On a ball screw slide, the carriage links the nut and a guide block to the user's tool plate. Positions are from the middle of its motor end, at the height of the block's top: x across, y away from the motor, z up.

- Guide block: 32 mm wide; its steel body spans y = 11.7 to 38.3, and its foremost screw heads start at y = 3.35. Four M3 threads, 4 deep, on 25 x 20 mm about y = 25.
- Nut: axis at z = 11, within a 0.05 mm zone set from the block's top and right side, without gauges. Ground body 13.98 mm across, reaching y = 12. Its flange bears on the motor end, with M3 screws at x = ±9.5, z = 16.5 and at x = 0, z = 0.
- A 13 mm bearing on the screw's tip must pass through.
- Tool plate: at z = 22, four M3 screws on 25 x 32 mm about y = 25.
- Sensor flag: M2.5 screws on the left side, x = -17, at y = 4 and 10, z = 8.5.
- Loads at the tool plate: 375 N along y, 355 N down.
- 3,000 a year.

The nut's lowest screw lies exactly at the height of the block's top, where a plain block of metal would end. A lip 3 mm long and 3 deep therefore hangs down at the motor end, just ahead of the guide block, and gives that thread metal all round for its first 3 mm.

The body is milled from 6061-T6 and anodised, 34 wide and 50 long. A 14 H7 bore runs right through: it centres the nut by its ground body and lets the 13 mm tip bearing pass. An edge under the right side, 1 mm wide and 1.5 deep, starts at y = 12 and meets the steel part of the block. Held against it, the carriage needs no gauge.

The block's screws are sunk 9.5 mm from the top. That leaves 12.5 mm under the head, so a 16 mm screw enters the block by 3.5 of its 4 mm. Pulled toward the motor, the nut hangs on its three screws with 125 N each. The tool plate's threads are 6 mm deep.

The model, in CadQuery:

```python
"""Carriage."""

from math import cos, radians, sin
import cadquery as cq

AXIS_Z = 35
LEAD_IN = 0.4
M25, M3 = 2.5, 3
PITCH = {M25: 0.45, M3: 0.5}
CLEAR = {M25: 2.8, M3: 3.4}
SINK = {M25: 5.2, M3: 6}
TAP_RUNOUT = 2  # pitches drilled beyond a thread
BASE_T = 8
DATUM_H = 1.5
GUIDE_H = 16
BLOCK_W = 32
BLOCK_ACROSS = 25
BLOCK_ALONG = 20
CARRIAGE_W, CARRIAGE_L, CARRIAGE_TOP, CARRIAGE_EDGE = 34, 50, 46, 0.5
LIP_L, LIP_H = 3, 3  # takes the nut's lowest screw
LOAD_ACROSS, LOAD_ALONG, LOAD_THREAD = 25, 32, 6
CARRIAGE_SINK = 9.5
BLOCK_DATUM_FROM = 12  # from here on an edge lies against the guide block's reference side
NUT_D = 14
FLANGE_CIRCLE = 22
NUT_THREAD = 6.3
LIP_THREAD = 4.3
FLAG_T = 1
FLAG_H = 6
FLAG_HOLE_Y, FLAG_HOLES, FLAG_THREAD = 7, 6, 5.8
CARRIAGE_Z = BASE_T + GUIDE_H
CARRIAGE_H = CARRIAGE_TOP - CARRIAGE_Z
NUT_Z = AXIS_Z - CARRIAGE_Z
FLAG_HOLE_Z = (FLAG_T - FLAG_H) / 2  # from the screw's axis


def polar(radius, angle):
    return radius * cos(radians(angle)), radius * sin(radians(angle))


def grid(across, along):
    return [(x, y) for y in (-along / 2, along / 2) for x in (-across / 2, across / 2)]


BLOCK_AT = grid(BLOCK_ACROSS, BLOCK_ALONG)
LOAD_AT = grid(LOAD_ACROSS, LOAD_ALONG)
FLANGE_AT = [polar(FLANGE_CIRCLE / 2, angle) for angle in (30, 150, 270)]
FLAG_AT = [(FLAG_HOLE_Y - FLAG_HOLES / 2, 0), (FLAG_HOLE_Y + FLAG_HOLES / 2, 0)]


def tapped_hole(body, places, size, depth):
    """Threaded holes at places on the body's current workplane."""
    return (
        body.pushPoints(places)
        .hole(size, depth)
        .pushPoints(places)
        .hole(size - PITCH[size], depth + TAP_RUNOUT * PITCH[size])
    )


front = cq.Workplane("XZ", origin=(0, 0, NUT_Z))
top = cq.Workplane("XY", origin=(0, CARRIAGE_L / 2, CARRIAGE_H))
# z points to the left, and x runs along the screw
left = cq.Workplane(cq.Plane((-CARRIAGE_W / 2, 0, NUT_Z + FLAG_HOLE_Z), (0, 1, 0), (-1, 0, 0)))

carriage = (
    cq.Workplane("XY", origin=(0, 0, -LIP_H))
    .box(CARRIAGE_W, CARRIAGE_L, CARRIAGE_H + LIP_H, centered=(True, False, False))
    .edges("|Z")
    .chamfer(CARRIAGE_EDGE)
    .faces(">Z")
    .edges()
    .chamfer(CARRIAGE_EDGE)
)

# the edge for an MGN15C block
datum = cq.Workplane("XY", origin=(BLOCK_W / 2, BLOCK_DATUM_FROM, -DATUM_H)).box(
    CARRIAGE_W, CARRIAGE_L, DATUM_H, centered=False
)
underside = (
    cq.Workplane("XY", origin=(0, LIP_L, -LIP_H))
    .box(CARRIAGE_W, CARRIAGE_L, LIP_H, centered=(True, False, False))
    .cut(datum)
)
carriage = carriage.cut(underside)

# H7, right through: at the far stop it clears the tip bearing
carriage = (
    carriage.copyWorkplane(front)
    .pushPoints([(0, 0)])
    .cskHole(NUT_D, NUT_D + 2 * LEAD_IN, 90)
)
carriage = tapped_hole(carriage.copyWorkplane(front), FLANGE_AT[:2], M3, NUT_THREAD)
carriage = tapped_hole(carriage.copyWorkplane(front), FLANGE_AT[2:], M3, LIP_THREAD)

# MGN15C pattern
carriage = (
    carriage.copyWorkplane(top)
    .pushPoints(BLOCK_AT)
    .cboreHole(CLEAR[M3], SINK[M3], CARRIAGE_SINK)
)
carriage = tapped_hole(carriage.copyWorkplane(top), LOAD_AT, M3, LOAD_THREAD)

carriage = tapped_hole(carriage.copyWorkplane(left), FLAG_AT, M25, FLAG_THREAD)

result = carriage
```
